Bearings are read on this ring, which lies in oil on the floor of a clear compass capsule and needs marks every 2 degrees, all round. From the floor and the dial's axis, the capsule's wall is at 19.7 mm radius with an R 0.6 corner at its foot; three keys, 1.5 mm wide and 1.25 mm high, reach in to 18.7 mm radius at north, west and south and must fix the ring's zero; the needle's ends sweep a radius of 15.8 mm, 4 mm above the floor, and the capsule may tilt by 5 degrees. Marks on the floor out to 14.5 mm radius must stay visible, and 100,000 rings a year are bonded in and live at -20 to +50 °C.

I mould the ring in white acrylic, which gives the marks a plain ground and bonds to the capsule with solvent. It is 39 mm outside, 0.2 mm short of the wall, and its 29.4 mm bore leaves the floor's marks in view. It is 1.25 mm thick, level with the keys and 2.75 mm below the needle; a 5 degree tilt lowers the needle's end by only 1.4 mm.

The 180 ticks start at the bore, where they are 0.5 mm apart, so I make them 0.2 mm wide. Every tenth degree has a 3 mm tick, the others 2 mm, so the needle's ends pass over them.

Three keyways with 0.04 mm of play a side centre the ring, and their pattern lets it go in at one angle only. A 0.5 mm chamfer underneath clears the rounded corner. At east the rim has a flat 0.5 mm deep, where the gate's stub stays off the wall.

CAD program (CadQuery, mm):

```python
"""Degree ring."""

import cadquery as cq

tick_deep = 0.2
scale_chamfer = 0.5
cup_bore = 39.4
scale_d, scale_bore, scale_t, scale_step = 39, 29.4, 1.25, 2
key_w, key_l, key_play = 1.5, 1, 0.04  # keys at north, west and south centre the degree ring and set its zero
gate_flat = 0.5  # on the degree ring's rim at east: it keeps the gate's vestige off the cup's wall


def keys(play=0):
    """The outlines of the cup's keys or, with play, of the degree ring's keyways."""
    return cq.Workplane("XY").polarArray(cup_bore / 2, 90, 180, 3).rect(2 * (key_l + 4 * play), key_w + 2 * play)


ring = (
    cq.Workplane("XY")
    .circle(scale_d / 2)
    .extrude(scale_t)
    .edges("<Z")
    .chamfer(scale_chamfer)
    .faces(">Z")
    .workplane()
    .hole(scale_bore)
)
ring = ring.cut(keys(key_play).extrude(scale_t))
ring = ring.cut(cq.Workplane("XY").center(scale_d / 2, 0).rect(2 * gate_flat, scale_d).extrude(scale_t))

for length, step in ((2, scale_step), (3, 10)):
    ticks = (
        cq.Workplane("XY", origin=(0, 0, scale_t))
        .polarArray(scale_bore / 2 + length / 2 - 0.1, 0, 360, 360 // step)
        .rect(length + 0.2, 0.2)
        .extrude(-tick_deep)
    )
    ring = ring.cut(ticks)

result = ring
```
